Design the last gear in the wheel drive of a toy car. It turns the 3 mm steel half axle, which has a knurl at this place, and must never slip on it. It is pressed on from the axle's inner end.

Its driver is a nylon pinion with 12 teeth, module 0.5, 20 degrees, profile shift +0.3, on a parallel pin 11 mm away. The stage must reduce by 32:12.

Positions along the axle are from the car's middle. A loose gear on the same axle ends at 23.45 mm, and a fixed wall stands at 28.4 mm. The pinion's teeth run from 23.2 to 28.0 mm.

The gear turns at 545 rpm and passes on 0.08 N m at most, in either direction, with shocks. It is greased once, for life. 400,000 a year, so it has to be cheap.

With 12 teeth on the pinion, module 0.5 and 11 mm between centres, the gear gets 32 teeth. A shift of −0.3 balances the pinion's +0.3 and keeps the standard centre distance.

The peak torque puts 0.08 N m / 8 mm = 10 N on a tooth. Over 3.7 mm of face that is about 10 / (3.7 × 0.5 × 0.3) = 18 MPa, which moulded acetal bears. Acetal also runs well against the nylon pinion. At this volume a moulded gear costs far less than a cut one.

The hub is 6 mm across and 4.5 mm long, nearly all of the room. Its bore is 0.08 mm under the shaft's size, so the knurl bites. A lead-in starts the press straight. The outer face meets the axle first, so a lead-in in the inner face alone would only help if the gear were turned over. Both faces have one, and as the two sides are alike, the gear can go on either way round. Between the lead-ins, 3.9 mm of the bore is left to grip.

Recesses on both faces leave a 1.7 mm web. A solid disc would shrink unevenly and spoil the teeth. The hub stands 0.4 mm proud of the teeth on each side, so only its small faces can rub.

The model, in build123d:

```python
"""Axle gear. z runs outward along the axle; z = 0 is the hub's inner face, 23.7 mm from the car's middle."""

import math
from functools import cache
from build123d import *

PRESS = 0.08
MODULE = 0.5
SHIFT = 0.3
BACKLASH = 0.05
Z_GEAR = 32
AXLE_GEAR_L = 4.5
GEAR_BOSS = 0.4
AXLE_D = 3


def outline(points, z=0.0, grow=0.0):
    """A closed wire at height z through corners (x, y, radius), moved outward by grow."""
    spots = [Vector(p[0], p[1], z) for p in points]
    hand = math.copysign(1, sum(a.cross(b).Z for a, b in zip(spots, spots[1:] + spots[:1])))
    corners = []
    for k, spot in enumerate(spots):
        u, v = (spot - spots[k - 1]).normalized(), (spots[(k + 1) % len(spots)] - spot).normalized()
        turn = math.atan2(u.cross(v).Z, u.dot(v))
        spot += Vector(u.Y + v.Y, -u.X - v.X) * (hand * grow / (1 + u.dot(v)))
        r = points[k][2] if len(points[k]) > 2 else 0
        r = r and max(r + grow * hand * math.copysign(1, turn), 0.2)
        reach = r * math.tan(abs(turn) / 2)
        corners.append((spot - u * reach, spot + (v - u).normalized() * (r / math.cos(turn / 2) - r), spot + v * reach, r))
    edges = []
    for (a, mid, b, r), following in zip(corners, corners[1:] + corners[:1]):
        edges += ([Edge.make_three_point_arc(a, mid, b)] if r else []) + [Edge.make_line(b, following[0])]
    return Wire(edges)


def turned(profile, place=Location()):
    """A solid of revolution about the z of place, from corners (radius, z, corner radius)."""
    return Solid.revolve(Plane.XZ * Face(outline(profile)), 360, Axis.Z).moved(place)


def teeth(module, count, shift=0.0, backlash=BACKLASH):
    """The outline of a 20 degree involute gear, with a tooth on +x."""
    pitch, pressure = module * count / 2, math.radians(20)
    base, root, tip = pitch * math.cos(pressure), pitch + module * (shift - 1.25), pitch + module * (shift + 1)
    involute = lambda r: math.tan(math.acos(base / r)) - math.acos(base / r)
    half = lambda r: (module * (math.pi / 2 + 2 * shift * math.tan(pressure)) - backlash) / (2 * pitch) + involute(pitch) - involute(max(r, base))
    at = lambda r, a: Vector(r * math.cos(a), r * math.sin(a))
    radii = (root, (max(root, base) + tip) / 2 - module / 5, tip)
    flanks = [[at(r, k * math.tau / count + way * half(r)) for r in radii[::-way]] for k in range(count) for way in (-1, 1)]
    return Face(Wire([e for f, g in zip(flanks, flanks[1:] + flanks[:1]) for e in (Edge.make_three_point_arc(*f), Edge.make_line(f[-1], g[0]))]))


UP = (Align.CENTER, Align.CENTER, Align.MIN)


def bore(d, z0, z1, lead=0.3):
    """A bore with a lead-in at z0."""
    return turned([(0, z0), (d / 2 + lead, z0), (d / 2, z0 + lead), (d / 2, z1), (0, z1)])


def shaft_gear(count):
    """A wheel with a web, pressed on the knurl of a 3 mm shaft."""
    rim = MODULE * count / 2 - 2
    with BuildPart() as gear:
        Cylinder(AXLE_D / 2 + 1.5, AXLE_GEAR_L, align=UP)
        extrude(Plane.XY.offset(GEAR_BOSS) * teeth(MODULE, count, -SHIFT), AXLE_GEAR_L - 2 * GEAR_BOSS, dir=(0, 0, 1))
        add([turned([(3.1, z), (rim, z), (rim + 0.2, face), (3, face)]) for z, face in ((1.4, GEAR_BOSS), (AXLE_GEAR_L - 1.4, AXLE_GEAR_L - GEAR_BOSS))], mode=Mode.SUBTRACT)
        add(bore(AXLE_D - PRESS, 0, AXLE_GEAR_L), mode=Mode.SUBTRACT)
        mouth = (AXLE_D - PRESS) / 2 + 0.3  # the same lead-in in the outer face: the gear goes on either way round
        add(turned([(0, AXLE_GEAR_L - mouth), (mouth, AXLE_GEAR_L), (0, AXLE_GEAR_L)]), mode=Mode.SUBTRACT)
    return gear.part


@cache
def make_axle_gear():
    return shaft_gear(Z_GEAR)


result = make_axle_gear()
```
